- Job: separate a protection board from the lithium-ion cells it lies on.
- The board is 56 x 26 mm. Its centre is the datum, with x along the cells. Its underside has copper and solder joints.
- Below it are two cells of 18.4 mm diameter and 65 mm length, with axes at y = ±9.35 mm.
- A temperature bead, 4.9 mm long and 2.4 mm thick, hangs from the board at (-12, 0) into the groove between the cells. It must touch them.
- The board may sit no more than 0.5 mm above the cells.
- Classroom use, 200 a year.

A solder point pressed against a cell could wear through its thin wrapper to the can, so a tough sheet goes between them. Card is enough: self-adhesive fish paper, 0.3 mm thick, which stays within the height allowed.

I make it 60 x 28 mm. That is 2 mm past the board at each end and 1 mm at each side, so a board placed slightly off still has paper under its edge. It also stays within the length of the cells.

The bead needs a way through, or it would measure the paper and not the cells. A 6 mm round hole at (-12, 0) clears its ends by 0.5 mm. The corners have a 1 mm radius. Everything is one laser-cut outline in flat sheet.

CAD program (build123d, mm):

```python
"""Top insulator."""

from build123d import *

PAPER_T = 0.3
TOP_PAPER = (60, 28)
TOP_PAPER_HOLE = 6
GUARD_CORNER = 1
BEAD_AT = (-12, 0)

with BuildPart() as paper:
    with BuildSketch():
        RectangleRounded(*TOP_PAPER, GUARD_CORNER)
        with Locations(BEAD_AT):
            Circle(TOP_PAPER_HOLE / 2, mode=Mode.SUBTRACT)
    extrude(amount=PAPER_T)

result = paper.part
```
